An upward-looking camera stands on the deck of a robot cell, just where dropped parts and careless hands arrive. Give it a guard.

Datum: the lens axis and the top of the mounting plate.
- Camera with heat sink: 70 mm wide, 42 mm high, reaching 75 mm forward and 25 mm rearward of the axis. It gives off 5 W and has sockets at both ends.
- Lens: 29 mm in diameter, top at 87 mm. It must see straight up and be reached for focusing once the guard is off.
- Plate: M3 threads at ±48.5 mm across and ±20 mm along the camera.

The robot carries parts overhead, so stay under 100 mm. Expect knocks, not steady loads. Stray reflections would disturb the picture. We need 200 a year, with no special tooling.

A bridge over the lens is enough once its hole has a clear cover, which is still missing; a closed box would trap heat and block the sockets. One strip of 1.52 mm mild steel, 64 mm wide, is laser-cut and bent four times into a hat shape, open at front and rear. Standard bending tools make it.

The hood is 81 mm wide outside, so the camera has 4 mm of air on each side. It is 89 mm high, which puts the sheet's underside 0.5 mm above the lens: a part wider than the hole that falls flat lands on steel, 2 mm above the lens. That hole, 34 mm wide, leaves the 29 mm lens a free view; smaller parts can still fall through it. A corner, a fingertip or a round part can also reach the lens: a 40 mm ball would sink 9.5 mm into the hole, and the lens is only 2 mm down. So the hood as drawn doesn't yet guard the lens. It must get a cover of clear 2 mm polycarbonate, 62 mm square, with an anti-reflection coating.

Feet of 12.5 mm turn outward, with 3.4 mm holes for the four M3 screws, so the hood comes off from above for focusing. The top also has four 2.5 mm holes on a 52 mm square. Tapped M3 after coating, they take the cover's button-head screws; with cover and 1.65 mm heads the hood is 93 mm high, still under 100.

Tumbling takes the sharp edges off. A dark powder coat limits reflections and protects the steel.

The model, in CadQuery:

```python
"""Camera hood."""

import cadquery as cq

CLEAR = {2.5: 2.9, 3: 3.4, 4: 4.5, 5: 5.5, 6: 6.6, 8: 9}
SHEET = 1.52
HOOD_W, HOOD_L, HOOD_H, HOOD_FOOT, HOOD_HOLE, HOOD_HOLES = 81, 64, 89, 12.5, 34, 52
HOOD_SCREWS = (HOOD_W + 16, 40)

x, foot = HOOD_W / 2, HOOD_W / 2 + HOOD_FOOT
hood = (
    cq.Workplane("XZ")
    .polyline([
        (-foot, 0), (-x + SHEET, 0), (-x + SHEET, HOOD_H - SHEET),
        (x - SHEET, HOOD_H - SHEET), (x - SHEET, 0), (foot, 0),
        (foot, SHEET), (x, SHEET), (x, HOOD_H),
        (-x, HOOD_H), (-x, SHEET), (-foot, SHEET),
    ])
    .close()
    .extrude(HOOD_L / 2, both=True)
)

# Inside of the bends, then the outside
hood = (
    hood.edges("|Y and (not <Z) and (not >Z)")
    .filter(lambda e: abs(e.Center().x) < foot - 1)
    .fillet(SHEET)
)
hood = (
    hood.edges("|Y and (<Z or >Z)")
    .filter(lambda e: abs(e.Center().x) < foot - 1)
    .fillet(2 * SHEET)
)

hood = (
    hood.copyWorkplane(cq.Workplane("XY", origin=(0, 0, HOOD_H)))
    .pushPoints([(0, 0)])
    .hole(HOOD_HOLE, SHEET)
    .copyWorkplane(cq.Workplane("XY", origin=(0, 0, HOOD_H)))
    .rarray(HOOD_HOLES, HOOD_HOLES, 2, 2)
    .hole(2.5, SHEET)
    .copyWorkplane(cq.Workplane("XY", origin=(0, 0, SHEET)))
    .rarray(*HOOD_SCREWS, 2, 2)
    .hole(CLEAR[3], SHEET)
)

result = hood
```
